A cable-operated prosthetic hand needs a palm cover, 30 a year, with no hardened mould. Datum: the wrist face on its axis, x to the fingers, y to the little finger, z out of the back.

- The back cover meets it at z = 0.
- The wrist plate inside is 67.1 wide and reaches z = −18.6. M3 screws enter at x = 5.5, y = ±9 and ±16.5. A plug enters from below at (5.5, 0), into a socket 6 mm across.
- The thumb is already fitted when the cover goes on. It passes within x 38 to 67, y −46 to −22.
- A 10 mm push button works at (32.5, 26.8).
- A switch knob at (34.5, 0) reaches z = −21.7, under a bought grommet for a 10 mm hole.
- An M3 rod comes through at (84, −43), its spacer seated at z = −17.5. Two more screws enter near (74, 42) and (72, −57).
- The cover also closes an electronics tray against splashes, through a sponge strip.
- Finger leads run below the frame as far as x = 86.
- The little finger's cord leaves the frame at about (81, 47, −7) and swings down as the finger bends.

One formed sheet serves as palm, lid and guard. I use HDPE, heat-formed to a 2.4 mm wall with 4° of draft, then routed and drilled. That needs only a simple block.

The palm is 21 mm deep. It is nearly flat toward the knuckles but rounds off toward the wrist, so the tray's walls must follow its inside if the sponge strip is to be pressed evenly.

The thumb's window spans x 36 to 72 and y −47.5 to −20, with 4 mm corners. It is longer than the thumb's root because the shell must shift along x as it slides over a finished thumb.

The other openings follow what passes through them: 11 mm for the 10 mm button, 10 for the grommet, 7 for the plug and 3.4 for the screws. An 8 mm cutter spot-faces a flat at z = −18, so the rod's spacer stands square on the curved skin. The brief's seat at z = −17.5 would cut too deep: at the flat's edge toward the middle of the palm only 0.3 mm of the 2.4 mm wall would be left, and a sheet that forms a little thin there would be cut through. At −18, 0.8 mm is left, and the flat still takes the whole 6 mm spacer, with 0.1 mm to spare on the thumb side. Here I depart from the brief by 0.5 mm, and ask the designer of the rod's fittings to seat spacer and nut that much further out. The rod allows this, as it runs on to z = −35 and the nut ends at −26.4.

The front edge reaches x = 88 in the middle, past the leads, and falls back to 81 near the little finger.

CAD program (build123d, mm):

```python
"""Palm shell."""

import math
from functools import cache
from build123d import *

M3_CLEAR = 3.4
SHELL = [(0, -36, 36, 22, 2.1, 21, 2.1), (11, -36, 36, 22, 2.1, 21, 2.1), (30, -45, 45, 23, 2.2, 21, 2.9), (50, -54, 51, 26, 2.7, 21, 3.7),
         (70, -57, 54, 28.5, 3.1, 21, 4), (88, -57, 55, 27, 3.1, 21, 4), (111, -53, 54, 18.5, 3.1, 21, 4)]
WALL = 2.4
DRAFT = 4
SHELL_GAP = 0.4
EDGE_R = 4.5
CREASE, CREASE_TURN, CREASE_WIDE, CREASE_DEEP = (12, 80), 118, 9, 1.2  # the furrow between the back and the thumb's mound: from x to x, at which turn
PALM_EDGE = [(85, -66), (85, -51), (91, -45), (88, -35), (88, 33), (81, 41), (81, 51), (90, 51), (90, 64)]  # past the leads' tunnels, and clear of the little finger's cord
ANCHORS = {"index": (79, 126), "middle": (85, 105), "ring": (88, 70), "little": (77, 45)}
THENAR_SCREWS = [(64, 133), (69.5, 143), (77, 146)]
SIDE_SCREWS = [(1, 66, 16), (-1, 74, 48), (-1, 72, 168)]  # side first
WRIST_X, WRIST_STUDS, WRIST_SCREWS = 5.5, (70, 90, 110), (62, 75, 105, 118)
PALM_SCREW = (84, -43)
PALM_SCREW_SEAT = -18  # leaves 0.8 of the wall at the flat's inner edge; -17.5 would leave 0.3
PALM_SCREW_SPOT = 8
THUMB_WINDOW, WINDOW_R = [(36, -20), (36, -39), (42, -47.5), (72, -47.5), (72, -20)], 4
SHEET = 4
PLATE_Z = -8
PIVOT = (41.5, -26)
BUSH_GAP = 1.5
LEVER_Z = PLATE_Z + SHEET + BUSH_GAP
LOCK_TURN = 18
LOCK_SEAT = (7.8, 53)
BUTTON_HOLE = 11
SOCKET_HOLE = 7
BOARD_AT = (47.5, 0)
BOARD_GAP = 3
BOARD_SWITCH = (-13, 0)
BOOT_HOLE = 10
HIGH = (Align.CENTER, Align.CENTER, Align.MAX)


def point(place, *xyz):
    return (place * Pos(*xyz)).position


def rounded(points, radius):
    """A path through the points, with its corners rounded as far as its legs allow."""
    points, edges = [Vector(p) for p in points], []
    at = points[0]
    for k in range(1, len(points) - 1):
        back, on = points[k - 1] - points[k], points[k + 1] - points[k]
        half = math.radians(back.get_angle(on)) / 2
        share = lambda leg, end: leg.length * (0.9 if end else 0.49)
        leg = min(radius / math.tan(half), share(back, k == 1), share(on, k == len(points) - 2))
        a, b, r = points[k] + back.normalized() * leg, points[k] + on.normalized() * leg, leg * math.tan(half)
        crown = points[k] + (back.normalized() + on.normalized()).normalized() * (r / math.sin(half) - r)
        edges += [Edge.make_line(at, a), Edge.make_three_point_arc(a, crown, b)]
        at = b
    return Wire([*edges, Edge.make_line(at, points[-1])])


def smooth(rows, x):
    """The row at x, on curves that pass through the rows and never overshoot them."""
    k = max(0, min(len(rows) - 2, sum(r[0] <= x for r in rows) - 1))
    rates = [[(v - u) / (b[0] - a[0]) for u, v in zip(a, b)] for a, b in zip(rows, rows[1:])]
    slopes = [rates[0], *([2 * p * q / (p + q) if p * q > 0 else 0 for p, q in zip(a, b)] for a, b in zip(rates, rates[1:])), rates[-1]]
    h = rows[k + 1][0] - rows[k][0]
    t = (x - rows[k][0]) / h
    return [(1 + 2 * t) * (1 - t) ** 2 * a + t * (1 - t) ** 2 * h * p + t * t * (3 - 2 * t) * b + t * t * (t - 1) * h * q
            for a, b, p, q in zip(rows[k], rows[k + 1], slopes[k], slopes[k + 1])]


def skin(side, x, turn):
    """A point of the back (side 1) or the palm (-1); turn runs from 0 at the little finger's seam to 180 at the thumb's."""
    _, y0, y1, *rest = smooth(SHELL, x)
    high, n = rest[:2] if side > 0 else rest[2:]
    c, s = math.cos(math.radians(turn)), math.sin(math.radians(turn))
    r = (abs(c) ** n + abs(s) ** n) ** (-1 / n)
    half = (y1 - y0) / 2 - math.tan(math.radians(DRAFT)) * high * r * s
    if side > 0 and CREASE[0] < x < CREASE[1]:
        r -= CREASE_DEEP / high * math.sin(math.pi * (x - CREASE[0]) / (CREASE[1] - CREASE[0])) ** 2 * math.exp(-((turn - CREASE_TURN) / CREASE_WIDE) ** 2)
    return Vector(x, (y0 + y1) / 2 + half * r * c, side * high * r * s)


def outward(side, x, turn):
    across, along = skin(side, x, turn + 0.1) - skin(side, x, turn - 0.1), skin(side, x + 0.1, turn) - skin(side, x - 0.1, turn)
    return across.cross(along).normalized() * side


@cache
def seat(side, x, turn):
    """The place of a screw's head on a shell, Z outward."""
    return Plane(skin(side, x, turn), z_dir=outward(side, x, turn)).location


def shell_points(side, x, inset, step=6):
    """The outline across X from seam to seam, inset from the skin."""
    points = []
    for turn in range(0, 181, step):
        n = outward(side, x, turn)
        points.append(skin(side, x, turn) - Vector(0, n.Y, n.Z) * (inset / (1 - n.X ** 2)))
    for k, toward in ((0, 1), (-1, -1)):
        points[k] += Vector(0, toward * side * math.tan(math.radians(DRAFT)), -1) * points[k].Z
    return points


def shell_section(side, x, inset, past):
    points, lean = shell_points(side, x, inset), math.tan(math.radians(DRAFT))
    feet = [points[-1] + Vector(0, -lean, -side) * past, points[0] + Vector(0, lean, -side) * past] if past else []
    corners = [points[-1], *feet, points[0]]
    return Wire([Edge.make_spline(points, parameters=list(range(len(points)))), *(Edge.make_line(a, b) for a, b in zip(corners, corners[1:]))])


@cache
def dome(side, inset=0.0, past=0.0):
    """The solid under a shell's skin, or under its inside; it runs on by past beyond the seam and both ends."""
    first, last, steps = SHELL[0][0] - past, SHELL[-1][0] + past, 26
    return Solid.make_loft([shell_section(side, first + (last - first) * k / steps, inset, past) for k in range(steps + 1)])


def front_edge(corners):
    """All that is trimmed off ahead of a shell's front edge."""
    with BuildSketch() as ahead:
        with BuildLine():
            add(rounded(corners, EDGE_R))
            Polyline(corners[-1], (130, corners[-1][1]), (130, corners[0][1]), corners[0])
        make_face()
    return ahead.sketch


def outline(corners, radius):
    with BuildSketch() as plan:
        Polygon(*corners, align=None)
        fillet(plan.vertices(), radius)
    return plan.sketch


def shell_holes(side):
    if side > 0:
        spots = [*ANCHORS.values(), *THENAR_SCREWS, *((WRIST_X, turn) for turn in WRIST_STUDS)]
    else:
        spots = [(WRIST_X, turn) for turn in WRIST_SCREWS]
    return [seat(side, *spot) for spot in spots] + [seat(*spot) for spot in SIDE_SCREWS if spot[0] == side]


def shell_half(side, edge):
    with BuildPart() as shell:
        add(dome(side))
        add(dome(side, WALL, 2), mode=Mode.SUBTRACT)
        Box(300, 200, SHELL_GAP, mode=Mode.SUBTRACT)
        extrude(front_edge(edge), 40, both=True, mode=Mode.SUBTRACT)
        with Locations(*shell_holes(side)):
            Cylinder(M3_CLEAR / 2, 3 * WALL, mode=Mode.SUBTRACT)
    return shell.part


LEVER = Pos(*PIVOT, LEVER_Z)
BOARD = Pos(*BOARD_AT, PLATE_Z - BOARD_GAP) * Rot(X=180)
LOCK_AT = tuple(point(LEVER * Rot(Z=LOCK_TURN), *LOCK_SEAT, 0))[:2]

with BuildPart() as shell:
    add(shell_half(-1, PALM_EDGE))
    with BuildSketch():
        add(outline(THUMB_WINDOW, WINDOW_R))
        with Locations(point(BOARD, *BOARD_SWITCH, 0).project_to_plane(Plane.XY)):
            Circle(BOOT_HOLE / 2)
        with Locations(LOCK_AT):
            Circle(BUTTON_HOLE / 2)
        with Locations(PALM_SCREW):
            Circle(M3_CLEAR / 2)
        with Locations((WRIST_X, 0)):
            Circle(SOCKET_HOLE / 2)
    extrude(amount=-40, mode=Mode.SUBTRACT)
    with Locations((*PALM_SCREW, PALM_SCREW_SEAT)):
        Cylinder(PALM_SCREW_SPOT / 2, 5, align=HIGH, mode=Mode.SUBTRACT)

result = shell.part
```
